This plate stands between a basin and the column of a tap. It centres the tap in the basin's hole and keeps water out of that hole. Datum: the centre of the hole, at the basin's surface.

- Basin: 35 mm hole, as little as 1 mm thick, with a 2 mm rubber washer clamped beneath; flat ledge 65 mm square.
- Column: flat foot 49 × 43 mm, centred, whose opening lies within a 33 mm circle.
- O-rings: 38 × 2.5 mm against the basin, 35 × 2 mm against the foot.
- Two M3 × 8 screws at (21, 18) and (−21, −18) enter the foot from below, in holes threaded 7 mm deep. Heads: 5.6 mm wide, 2.4 mm high; they may not touch the basin.
- Two 10.3 mm hose tails at (6.3, ±7.25) and a 9.8 mm stud collar at (−9.5, 0) pass through.
- Clamping force 2 kN.
- Wet, with household cleaners; in view beside chrome.
- 20,000 a year.

Two ring grooves, a centring spigot and screw recesses in one thin plate suit zinc pressure die casting: the die forms them all. Polishing and chrome follow.

The plate is 56 × 50 mm, so it shows an even border round the foot. It is 5.5 mm thick, which leaves 1.95 mm between the two grooves where they overlap. The grooves are 2 and 1.55 mm deep and squeeze their rings by 20 and 22 percent.

The spigot is 34 mm wide, 0.5 mm clear of the hole all round, but the 0.4 mm fillet at its root takes up most of that: in a sharp-edged hole the tap can shift only 0.1 mm either way and still sit flat. Further off, the plate rides on the fillet, which guides it back as the clamp is tightened. It stands only 1.2 mm down, so on a 1 mm basin its last 0.2 mm sinks into the rubber washer and the clamp still bears.

The corners are cored 3.5 mm deep from below. That leaves a 2 mm roof under which the screw heads sit 1.1 mm clear of the basin, and 6 mm of screw in the foot. The middle hole is 31 mm at its narrowest, which passes the tails and the collar.

CAD program (CadQuery, mm):

```python
"""Base plate."""

import math

import cadquery as cq

BASE_L, BASE_W, BASE_H, BASE_R = 56, 50, 5.5, 2.5
BASE_HOLE, BASE_LAND, BASE_WALL, SPIGOT_D, SPIGOT_H = 31, 48, 2, 34, 1.2  # the spigot centres the tap in a 35 mm basin hole; low, for steel basins
BASE_RING, BASE_GROOVE = (38, 2.5), (3.3, 2)  # O-ring on the basin, and its groove's width and depth
FOOT_RING, FOOT_GROOVE = (35, 2), (2.8, 1.55)  # O-ring under the column's foot
BOLT_X = 21
BOLT_Y = 18
BOLT_HOLE = 3.3
BOLTS = [(BOLT_X, BOLT_Y), (-BOLT_X, -BOLT_Y)]

outline = cq.Sketch().rect(BASE_L, BASE_W).vertices().fillet(BASE_R)
base = (
    cq.Workplane("XY")
    .placeSketch(outline)
    .extrude(BASE_H, taper=1)
    .faces(">Z")
    .edges()
    .fillet(0.6)
)

spigot = cq.Workplane("XY").circle(SPIGOT_D / 2).extrude(-SPIGOT_H, taper=2)
base = base.union(spigot).edges(cq.selectors.NearestToPointSelector((0, 0, 0))).fillet(0.4)

base = (
    base.faces(">Z")
    .workplane(origin=(0, 0, 0))
    .circle(BASE_HOLE / 2)
    .cutBlind(-BASE_H - SPIGOT_H, taper=-2)
    .faces(">Z")
    .workplane(origin=(0, 0, 0))
    .pushPoints(BOLTS)
    .circle(BOLT_HOLE / 2)
    .cutBlind(-BASE_H, taper=-2)
)

for (bore, _), (width, depth), z, side, floor in (
    (BASE_RING, BASE_GROOVE, 0, 1, ">Z"),
    (FOOT_RING, FOOT_GROOVE, BASE_H, -1, "<Z"),
):
    middle = (bore + width) / 2 + 0.3  # the ring is stretched a little, and stays in
    half_floor = width / 2 - depth * math.tan(math.radians(3))
    groove = (
        cq.Workplane("XZ")
        .polyline(
            [
                (middle - width / 2, z),
                (middle + width / 2, z),
                (middle + half_floor, z + side * depth),
                (middle - half_floor, z + side * depth),
            ]
        )
        .close()
        .revolve(360, (0, 0, 0), (0, 1, 0))
        .faces(floor)
        .edges()
        .fillet(0.4)
    )
    base = base.cut(groove)

# cored corners, which take the screws' heads
corners = (
    cq.Sketch()
    .rect(BASE_L - 2 * BASE_WALL, BASE_W - 2 * BASE_WALL)
    .circle(BASE_LAND / 2, mode="s")
    .rect(BASE_L, 20, mode="s")
    .vertices()
    .fillet(1.5)
)
pockets = (
    cq.Workplane("XY")
    .placeSketch(corners)
    .extrude(BASE_H - BASE_WALL, taper=3)
    .faces(">Z")
    .edges()
    .fillet(0.4)
)

result = base.cut(pockets)
```
